Inside a double-acting clamp cylinder of 50 mm bore, this part pulls the rod with 23.6 kN at 160 bar and pushes it with 13.7 kN at 70 bar. The rod ends in a shoulder and an M16 stud 27 mm long whose thread runs out near the shoulder; the far face of the part stops flat against the cylinder's base, and its length comes straight off the stroke, so it may take 45 mm at most. It must not leak from one side to the other, steel must not touch the honed bore, the joint must not work loose, and 400 are needed a year.

The threaded hole is blind, so no oil can leak along the rod's thread and that joint needs no seal. The M16 thread goes 30 mm deep in a 40 mm long body. A recess 16.5 mm wide and 5 mm deep clears the stud's run-out, so the piston tightens on the shoulder.

The body is 49.7 mm across, 0.15 mm clear of the bore all round. Two PTFE guide rings in 4 mm grooves, 30 mm apart, keep metal off the tube, with a 5 mm groove for the compact seal between them.

An M6 set screw locks the thread. Its hole is on the rod's side of the seal and so opens no way past it. Two 5 mm holes in the end face take a pin spanner.

Ductile iron bar turns cleanly and is kind to the bore if a ring wears through. Bore and grooves are cut in one chucking, so they run true.

CAD program (CadQuery, mm):

```python
"""Piston."""

from math import radians, tan
import cadquery as cq

BORE = 50  # honed tube
BORE_PLAY = 0.3
PISTON_L = 40
PISTON_STUD_D = 16
PISTON_TAP = 30
PISTON_DRILL = 33
PISTON_RECESS = (16.5, 5)  # it clears the thread's run-out, so that the piston tightens on the rod's shoulder
PISTON_SEAL_AT, WEAR_ATS, WEAR_ROOT, WEAR_W = 23, (5, 35), 46.9, 4  # ISO 10766 grooves for two guide rings
LOCK_D = 6
LOCK_AT = 13
PISTON_PINS = 16
SPANNER_HOLE = (5, 5)
SEAL_DEPTH = 3
SEAL_W = 5


def ring(inside, outside, z0, z1):
    return cq.Workplane("XY", origin=(0, 0, z0)).circle(outside / 2).circle(inside / 2).extrude(z1 - z0)


def drilling(at, way, d, depth, point=140):
    """What a drill takes out: the full diameter to depth, and its point."""
    tip = depth + d / 2 / tan(radians(point / 2))
    drill = (
        cq.Workplane("XZ")
        .polyline([(0, 0), (d / 2, 0), (d / 2, depth), (0, tip)])
        .close()
        .revolve(360, (0, 0, 0), (0, 1, 0))
    )
    return cq.Workplane(obj=drill.val().moved(cq.Plane(origin=at, normal=way).location))


PISTON_GROOVES = [(BORE - 2 * SEAL_DEPTH, -PISTON_SEAL_AT, SEAL_W), *[(WEAR_ROOT, -at, WEAR_W) for at in WEAR_ATS]]  # floor, middle, width

piston = cq.Workplane("XY").circle((BORE - BORE_PLAY) / 2).extrude(-PISTON_L).edges("%CIRCLE").chamfer(1)
for floor, middle, width in PISTON_GROOVES:
    piston = piston.cut(ring(floor, BORE, middle - width / 2, middle + width / 2))

# A blind hole, drilled at the core size, then tapped
piston = piston.cut(drilling((0, 0, 0), (0, 0, -1), PISTON_STUD_D - 2, PISTON_DRILL))
piston = piston.cut(cq.Workplane("XY").circle(PISTON_STUD_D / 2).extrude(-PISTON_TAP))

recess_d, recess_depth = PISTON_RECESS
piston = piston.cut(cq.Workplane("XY").circle(recess_d / 2).extrude(-recess_depth))
piston = piston.cut(cq.Workplane("XZ", origin=(0, 0, -LOCK_AT)).circle(LOCK_D / 2).extrude(-BORE))
for x in (PISTON_PINS, -PISTON_PINS):
    piston = piston.cut(drilling((x, 0, -PISTON_L), (0, 0, 1), *SPANNER_HOLE))

result = piston
```
